- Holds two M5 push screws that press a sliding gearbox plate toward its rack, to set the backlash of a vertical axis.
- Mounted on the front face of a 12 mm thick upright wall. Datum: that face, and the wall's right-hand edge.
- M4 threads right through the wall, 6 mm in from the edge and 71 mm apart, one above the other.
- The gearbox plate's edge stands 16 mm proud of the wall and lies 26.6 mm in from the wall's edge. The screws should press near the middle of its height, 46 mm apart.
- Room along the wall: 99 mm, from a brace below to the wall's top. The lower M4 thread is 7.5 mm above the brace.
- If the clamped plate slips, the teeth push back with 580 N, level with the lower push screw, which takes nearly all of it.
- Turned by hand at assembly and service. 300 a year.

The push screws must meet an edge that stands 16 mm proud, so their threads run crosswise 9 mm above the wall, in a bar 18 mm high. That is close to the edge's middle.

The bar is 82 long and 12 wide, flush with the wall's edge, and is milled from 6061-T6. Twelve millimetres of M5 thread is ample for the 580 N, nearly all of which falls on the lower screw.

At 9 mm height the 580 N tries to tip the bar with 5.2 N m. Over the 5.5 mm from its chamfered foot to the M4 screws, that makes a pull of 950 N. The lower M4 screw, nearer the push, takes about 780 N of it, which it holds.

The M4 heads are sunk 4.5 mm. An M4 x 25 then fills 11.5 mm of the 12 mm wall without coming out behind. The cross threads lie 12.5 mm inside the mounting holes, so the two never meet.

CAD program (CadQuery, mm):

```python
"""Z adjuster bar. Its foot z = 0 lies on the wall, x runs up the wall, and the side y = -6 is flush with the wall's edge."""

import cadquery as cq


def both(value, about=0):
    return (about - value, about + value)


M4_CLEAR, M4_SEAT = 4.5, 8
M5_D = 5
EDGE = 0.5  # chamfer round the outlines of the milled plates
BAR_W, BAR_SINK = 12, 4.5
Z_BAR_L = 82
Z_BAR_H = 18
BAR_SCREWS, PUSH_SCREWS = both(35.5), both(23)

length = Z_BAR_L
height = Z_BAR_H

bar = (
    cq.Workplane("XY")
    .box(length, BAR_W, height, centered=(True, True, False))
    .edges("|Z")
    .chamfer(EDGE)
    .faces("<Z or >Z")
    .edges()
    .chamfer(EDGE)
)

bar = (
    bar.copyWorkplane(cq.Workplane("XY", origin=(0, 0, height)))
    .pushPoints([(x, 0) for x in BAR_SCREWS])
    .cboreHole(M4_CLEAR, M4_SEAT, BAR_SINK)
)

bar = (
    bar.copyWorkplane(cq.Workplane("XZ", origin=(0, -BAR_W / 2, height / 2)))
    .pushPoints([(x, 0) for x in PUSH_SCREWS])
    .hole(M5_D)
)

result = bar
```
